A robot's forearm leaves its elbow drive at a right angle, and this piece joins the two. The datum is the elbow axis, with depth counted from the drive housing's front face toward the forearm.

1. Drive flange: Ø133.9, from 1.2 to 16.2 mm deep, with 16 holes for M6 on Ø118, the first at 11.25°, and a Ø6 dowel at 0°.
2. The seam's seal needs an outside of Ø148 from 1.2 to 4 mm and Ø156 from there to 16.2 mm.
3. Forearm flange: its axis lies 90 mm deep and points to 0°. Its Ø138 face is 86 mm from the elbow axis, with a Ø112 pilot 4 mm long and ten holes for M5 on Ø125, which straddle the plane of both axes.
4. Wires with 19 mm plugs pass from the drive's centre into the forearm.
5. Peak torque about the elbow axis is 802 N m. Low mass matters.
6. 800 a year, without hard tooling.

A hollow bend with two machined ends suits sand casting: the pattern is cheap and a core forms the way for the wires. A356 is light and casts well.

The outside shrinks from Ø158 at the elbow to Ø138 at the forearm. Its wall thins to 7 mm halfway, where the section is Ø148 outside. There 802 N m gives about 802 / 104 cm³ = 7.7 MPa, so a thicker wall would only add mass. The forearm's face is so close that the inside of the bend has a radius of just 2 mm.

Behind the Ø134 socket a 19 mm thick ledge takes the sixteen M6 threads, 13 mm deep, and leaves a Ø104 opening for the plugs. The other end has a Ø112 recess that centres the forearm, and ten M5 threads. Both ends are turned, so their right angle comes from machining and not from the casting.

The part in build123d (millimetres):

```python
"""Root bend.

Z runs along the elbow axis from 0 on the drive housing's front face and points into the drive, so the brief's depths are -z; the forearm leaves along +x.
The arm's joints count from the foot, J1 to J6; the elbow is J3."""

import math
from dataclasses import dataclass
from functools import cache
from types import SimpleNamespace as Sizes
from build123d import *

PITCH = {2: 0.4, 2.5: 0.45, 3: 0.5, 4: 0.7, 5: 0.8, 6: 1, 8: 1.25, 10: 1.5, 12: 1.75}  # ISO 261 coarse threads


@dataclass(frozen=True)
class Screws:
    """A circle of screws: thread, length, count, bolt circle, first angle, tapped depth, counterbore depth, and the step if they are not evenly spaced."""

    m: float
    length: int
    count: int
    circle: float
    start: float = 0
    tapped: float = 0
    sink: float = 0
    step: float = 0

    @property
    def angles(self):
        return [self.start + k * (self.step or 360 / self.count) for k in range(self.count)]

    @property
    def spots(self):
        return [polar(self.circle / 2, angle) for angle in self.angles]


def polar(radius, angle):
    return radius * math.cos(math.radians(angle)), radius * math.sin(math.radians(angle))


UPPER_ARM_OFFSET = 220  # its tube beside J1
WRIST_OFFSET = 166  # J5 beside J1
WRIST_STEP = 138  # forearm to J5, and J4 to J6
SEAM = 1.2  # turning gap between a housing and the next link
REBATE, REBATE_FLOOR = 4, -4  # round a socket's end, for the slide ring and the band's rib: radial depth and z
BAND_THICK = 2
NECK_STEP = 1  # a neck is this much slimmer in radius than its barrel
HEAD_SINK = 0.4  # a wrist socket's key pin lies below the band's seat
DRAW = 0.3  # a set screw stands this much nearer the socket's floor than its conical seat
RIM_PLAY = 0.05  # radial, of an output flange in its socket and a drive carrier in its land: H8/f7
SHIELD_STEP = 3
SEAL_WIDTH, SEAL_LAND = 4, 1
ROTOR_OVERHANG = 1  # magnets beyond the stack
SHIM, END_FLOAT, REAR_LIP = 0.2, 0.05, 1.25  # behind the rear ball bearing
DISC_HUB, DISC_FLOAT = 0.5, 1  # the brake disc's hub above the carrier, and its free travel on the flats
RING_GROOVE = 2
BOARD_THICK = 1.6
SENSOR_HEIGHT, SENSOR_GAP = 0.9, 0.4
DISH, RING_LIFT, OUTPUT_RING_THICK = 2, 0.5, 2.7  # the motor ring's floor, and the output's ring over it
SETTING_SHIM, SHIM_POCKET = 0.5, 1.2  # DIN 988 shims, picked from 0 to 1 thick, set the sensors' gap; their room under the output's ring
TOP_STANDOFF = 15
DECK_THICK = 4.5
DECK_RECESS = 1
DECK_RELIEF = 0.6
BOSS_HEIGHT = 2.5
PLATE_THICK = 1.5
PILLAR_START, PILLAR_STEP = 90, 112.5  # pillars under the drive carrier, between the gear's screws


def code_track(sensor, pole, pairs, apart):
    """A nonius ring to suit its sensor: the pole width and the pole pairs give the master track, and the chip stands between that and the inner track."""
    master = 2 * pairs * pole / math.pi
    return Sizes(sensor=sensor, pole=pole, pairs=pairs, outer=round(master + 4), reader=(master - apart) / 2, bits=14 + round(math.log2(pairs)))


ARM_KIT = Sizes(
    name="Arm", journal=50, bearing=65, bearing_width=7, bearing_number=6810, abutment=54, lip=57.5, seal=60,
    shaft_bore=32, brake_seat=45, flats=42, tube=28, tube_seat=25, tube_bore=20, support=32, support_number=6705, nut=31,
    motor_code=code_track("iC-MU200", 2, 64, 4), output_code=code_track("iC-MU", 1.28, 64, 3.6), ring_screws=Screws(2.5, 6, 3, 38.5, 90, tapped=5),
    board=142, board_hole=34, notch=120, notch_widths=(16, 28, 10), reader=104, reader_screws=Screws(3, 5, 3, 94, 90), stack_circle=76,
    heat_pad=(84, 11), heat_pad_at=-40.5, post_circle=132, plate_standoff=20, lead_hole=13, felt=33.4,
    ring_shim=35, windows=("J1", "J2"), tail_room=5,
    red_ring=(122, 146), bearing_grams=(28, 24), support_grams=(4, 3), ring_grams=(135, 38))


class Size:
    """One size of joint: its bought units, its screws, and the heights along its axis that follow from them."""

    def __init__(self, **sizes):
        vars(self).update(sizes)
        kit, gear, motor = self.kit, self.gear, self.motor
        self.radius = self.barrel / 2
        self.seat = self.radius - BAND_THICK  # under the band
        self.face = -SEAM - self.socket  # the output's outer face
        self.throat = self.spigot / 2 - self.ledge  # cored radius behind a socket
        self.bolted = "flange_screws" in sizes
        if self.bolted:
            self.floor_bore = self.tapped_ledge.bore / 2
        else:
            self.floor_bore = self.throat
            self.screw_line = -SEAM - self.screw_edge
            self.screw_tip = self.spigot / 2 - RIM_PLAY + DRAW - 3 * self.socket_screws.m / 8
            self.pin_tip = self.seat - HEAD_SINK - self.key_pin.length
        self.cup_room = math.ceil(gear.pitch / 2 + 1.5)
        self.gear_end = self.spline_seat + gear.width
        self.boss_seat = self.gear_end - gear.length
        self.hub_top = self.boss_seat - sizes.get("friction_shim", 0)
        self.cup_pin_depth = self.cup_pins.length / 2 + 0.5
        self.shield_end = self.gear_end + self.shield_web
        self.carrier_start = self.shield_end - SHIELD_STEP
        self.front_bearing = self.gear_end + SEAL_WIDTH + SEAL_LAND
        self.shoulder = self.front_bearing + kit.bearing_width
        self.stack_start = self.shoulder + 2 + ROTOR_OVERHANG
        self.stack_end = self.stack_start + motor.stack
        self.motor_leads = self.stack_end + motor.winding / 2
        self.rear_bearing = self.stack_end + motor.winding + 1
        self.rear_lip = self.rear_bearing + kit.bearing_width + END_FLOAT + SHIM
        self.carrier_end = self.rear_lip + REAR_LIP
        self.flats_start = self.carrier_end + DISC_HUB - DISC_FLOAT
        self.journal_end = self.flats_start - 0.5
        self.brake_end = self.carrier_end + self.brake.height
        self.shaft_end = self.brake_end + 0.5
        self.output_ring = self.shaft_end + DISH + RING_LIFT
        self.ring_seat = self.output_ring + SHIM_POCKET - SETTING_SHIM  # the cable tube's shoulder
        self.encoder_board = self.output_ring + OUTPUT_RING_THICK + SENSOR_GAP + SENSOR_HEIGHT
        self.deck = self.encoder_board + BOARD_THICK - DECK_RECESS  # the drive carrier's underside
        self.deck_top = self.deck + DECK_THICK
        self.support = self.deck + DECK_RECESS + DECK_RELIEF
        self.post_foot = self.deck - self.post - SETTING_SHIM
        self.deck_screws = Screws(4, 10, 3, self.pillar_circle, PILLAR_START, step=PILLAR_STEP)
        self.drive_board = self.deck_top + BOSS_HEIGHT
        self.drive_top = self.drive_board + BOARD_THICK
        self.cable_plate = self.drive_top + kit.plate_standoff
        self.cap_boss = self.cable_plate + PLATE_THICK + TOP_STANDOFF
        self.cap_seat = self.radius - self.cap_wall - 0.15
        self.cap_screw = self.top - RING_GROOVE - 2


MEDIUM = Size(  # J3
    name="Medium", kit=ARM_KIT, barrel=160, length=176, top=188, port=102, cap_edge=6, speed=120, rated=320,
    wall=6.5, cap_wall=3, spigot=134, socket=15, ledge=5, tapped_ledge=Sizes(bore=104, depth=19), spline_seat=47,
    land=145, shield_web=7, carrier=107, post=60, pillar_circle=132, flange_material="steel C45",
    roller=Sizes(bore=66, outer=140, width=18, pitch=103, roller=7.5, kilonewtons=38, grams=(890, 660)),
    gear=Sizes(size=40, ratio=120, outer=135, width=17, length=45.6, pitch=101.6, boss=64, boss_height=9, bore=34, clamp=3,
               rated=382, lasting=586, peak=802, grams=(850, 250, 600)),
    motor=Sizes(outer=100, stack=22, winding=5.5, rim=2.5, gap=75, bore=62, slots=24, poles=28,
                torque=3.6, peak=10, rpm=2400, top_rpm=2400, watts=900, amps=19, grams=(460, 180, 220)),
    brake=Sizes(outer=100, height=12, torque=5, watts=10, grams=(470, 70)),
    outer_screws=Screws(5, 25, 16, 126, tapped=15, sink=5.4), inner_screws=Screws(5, 20, 10, 82, tapped=9, sink=5.4),
    cup_screws=Screws(10, 25, 8, 50, tapped=16), cup_pins=Screws(6, 16, 2, 55, 22.5), gear_screws=Screws(6, 45, 16, 120, 11.25),
    cam_screws=Screws(4, 20, 4, 41, 45, tapped=9), brake_screws=Screws(4, 16, 3, 90, 60, sink=4),
    flange_screws=Screws(6, 20, 16, 118, 11.25, tapped=13, sink=6.5), key_pin=Screws(6, 16, 1, 118))
FORE = Sizes(tube=110, wall=5, face=86, flange=138, thick=8, hub=111, height=40, pilot=112, collar=143, collar_height=21,
             screws=Screws(5, 16, 10, 125, 18, tapped=10))
PILOT_DEPTH = 4  # of a tube flange in its casting
FOREARM_OFFSET = WRIST_OFFSET - WRIST_STEP
BEND_REACH = UPPER_ARM_OFFSET - MEDIUM.port - FOREARM_OFFSET  # the elbow's front face to the forearm's axis
BEND_CROOK, BEND_WALL = 2, 7  # the root bend's inner radius
HANGING = (Align.CENTER, Align.CENTER, Align.MAX)


def broken(corners):
    """An outline of (r, z) corners; a third number chamfers that corner."""
    points = []
    for before, corner, after in zip([corners[-1], *corners], corners, [*corners[1:], corners[0]]):
        here = Vector(*corner[:2])
        if len(corner) == 2:
            points.append(corner)
        else:
            points += [tuple(here + (Vector(*other[:2]) - here).normalized() * corner[2])[:2] for other in (before, after)]
    return points


def half_section(corners, plane=Plane.XZ):
    """The sketch that a round piece is revolved from."""
    with BuildSketch(plane) as sketch:
        with BuildLine():
            Polyline(*broken(corners), close=True)
        make_face()
    return sketch.sketch


def ring(inner, outer, low, high, edge=0):
    """The corners of a plain ring, by its radii."""
    corners = [(inner, low), (outer, low), (outer, high), (inner, high)]
    return [(*corner, edge) if edge and corner[0] else corner for corner in corners]


def round_piece(corners):
    with BuildPart() as piece:
        revolve(half_section(corners), Axis.Z)
    return piece.part


def from_above(spots, z):
    return [Pos(x, y, z) for x, y in spots]


def from_outside(angles, radius, z):
    return [Rot(0, 0, angle) * Pos(radius, 0, z) * Rot(0, 90, 0) for angle in angles]


def drill(places, diameter, depth):
    with Locations(*places):
        Cylinder(diameter / 2, depth, align=HANGING, mode=Mode.SUBTRACT)


def ream(places, diameter, depth):
    """Blind H7 holes; a pin stops on the drill's cone."""
    hole = round_piece([(0, 0), (diameter / 2, 0), (diameter / 2, -depth), (0, -depth - 0.3 * diameter)])
    with Locations(*places):
        add(hole, mode=Mode.SUBTRACT)


def drilled_depth(screws):
    return screws.tapped + 2 * PITCH[screws.m]


def tap(places, screws):
    """Blind threads, with the tap drill running on below them."""
    drill(places, screws.m, screws.tapped)
    drill(places, round(screws.m - PITCH[screws.m], 1), drilled_depth(screws))


def socket_bore(size):
    """The bore that takes a joint's output, from its mouth inward."""
    radius = size.spigot / 2
    return [(radius + 0.6, -SEAM), (radius, -SEAM - 0.6), (radius, size.face), (size.floor_bore - 1, size.face)]


def band_seat(size):
    """A socket's outside, from its mouth: the rebate that centres the slide ring, then the band's seat."""
    return [(size.seat - REBATE, -SEAM), (size.seat - REBATE, REBATE_FLOOR), (size.seat, REBATE_FLOOR), (size.seat, size.face)]


def ledge_back(size):
    return size.face - size.tapped_ledge.depth


@cache
def socket_cut(size):
    """The turned part of the socket that takes a joint's output."""
    with BuildPart() as cut:
        revolve(half_section([(0, -SEAM), *socket_bore(size), (0, size.face)]), Axis.Z)
        revolve(half_section([*band_seat(size), (size.radius + 8, size.face), (size.radius + 8, -SEAM)]), Axis.Z)
    return cut.part


def cut_socket(size, place):
    """J1 to J3 are bolted to the socket's floor, steel screws through a steel flange, so that warmth leaves the clamp as it is; a dowel clocks them.

    At a friction of 0.15, 16 M8 at 20 kN carry 3150 N m at J1 and J2 and keep the face shut up to 9400 N m of bending; 16 M6 at 11 kN, 1550 and 4600 at J3.
    At the wrist, where flange and socket are both aluminium, cone point set screws draw the flange onto the floor, and a key pin clocks it"""
    add(place * socket_cut(size), mode=Mode.SUBTRACT)
    if size.bolted:
        tap([place * spot for spot in from_above(size.flange_screws.spots, size.face)], size.flange_screws)
        ream([place * spot for spot in from_above(size.key_pin.spots, size.face)], size.key_pin.m, size.key_pin.length / 2)
    else:
        for holes in (size.socket_screws, size.key_pin):
            drill([place * spot for spot in from_outside(holes.angles, size.seat + 1, size.screw_line)], holes.m, size.seat - size.spigot / 2 + 2)


def pilot_bore(link):
    """The recess that centres a tube flange; z = 0 on the casting's face."""
    radius, depth = link.pilot / 2, PILOT_DEPTH + 0.5
    return [(radius + 0.5, 0), (radius, -0.5), (radius, -depth), (radius - 4, -depth)]


def flange_seat(link, place):
    add(place * round_piece([(0, 0), *pilot_bore(link), (0, -PILOT_DEPTH - 0.5)]), mode=Mode.SUBTRACT)
    tap([place * spot for spot in from_above(link.screws.spots, 0)], link.screws)


BEND_START = MEDIUM.radius - NECK_STEP
BEND_PIVOT = (BEND_START + BEND_CROOK, FORE.flange / 2 + BEND_CROOK - BEND_REACH)
BEND_END = Pos(FORE.face, 0, -BEND_REACH) * Rot(0, 90, 0)
BEND_THROAT = FORE.pilot / 2 - 2.5


def bend_body(hollow=False):
    """Circles fanned about the crook, from the elbow's barrel down to the forearm's flange; or the room inside them."""
    stations = 8
    with BuildPart() as body:
        for k in range(stations + 1):
            part, turn = k / stations, math.radians(90 * k / stations)
            ease = part * part * (3 - 2 * part)
            radius = BEND_START + (FORE.flange / 2 - BEND_START) * ease
            end_wall = radius - MEDIUM.throat - (BEND_THROAT - MEDIUM.throat) * ease
            wall = end_wall + (BEND_WALL - end_wall) * math.sin(math.pi * part)
            inward = Vector(math.cos(turn), 0, math.sin(turn))
            centre = Vector(BEND_PIVOT[0], 0, BEND_PIVOT[1]) - inward * (radius + BEND_CROOK)
            with BuildSketch(Plane(centre, x_dir=inward, z_dir=(math.sin(turn), 0, -math.cos(turn)))):
                Circle(radius - wall * hollow)
        loft()
    return body.part


def bend_room():
    """The room in the bend, which opens into the socket through the tapped ledge"""
    with BuildPart() as room:
        add(bend_body(hollow=True))
        split(bisect_by=Plane.XY.offset(ledge_back(MEDIUM)), keep=Keep.BOTTOM)
        revolve(half_section(ring(0, MEDIUM.floor_bore, ledge_back(MEDIUM), -SEAM)), Axis.Z)
    return room.part


straight = FORE.face - BEND_PIVOT[0]
with BuildPart() as casting:
    add(bend_body())
    add(bend_room(), mode=Mode.SUBTRACT)
    revolve(half_section(ring(MEDIUM.floor_bore, BEND_START, BEND_PIVOT[1], -SEAM)), Axis.Z)
    add(BEND_END * Rot(0, 0, 180) * round_piece(ring(BEND_THROAT, FORE.flange / 2, -straight, 0)))
    cut_socket(MEDIUM, Pos())
    flange_seat(FORE, BEND_END)

result = casting.part
```
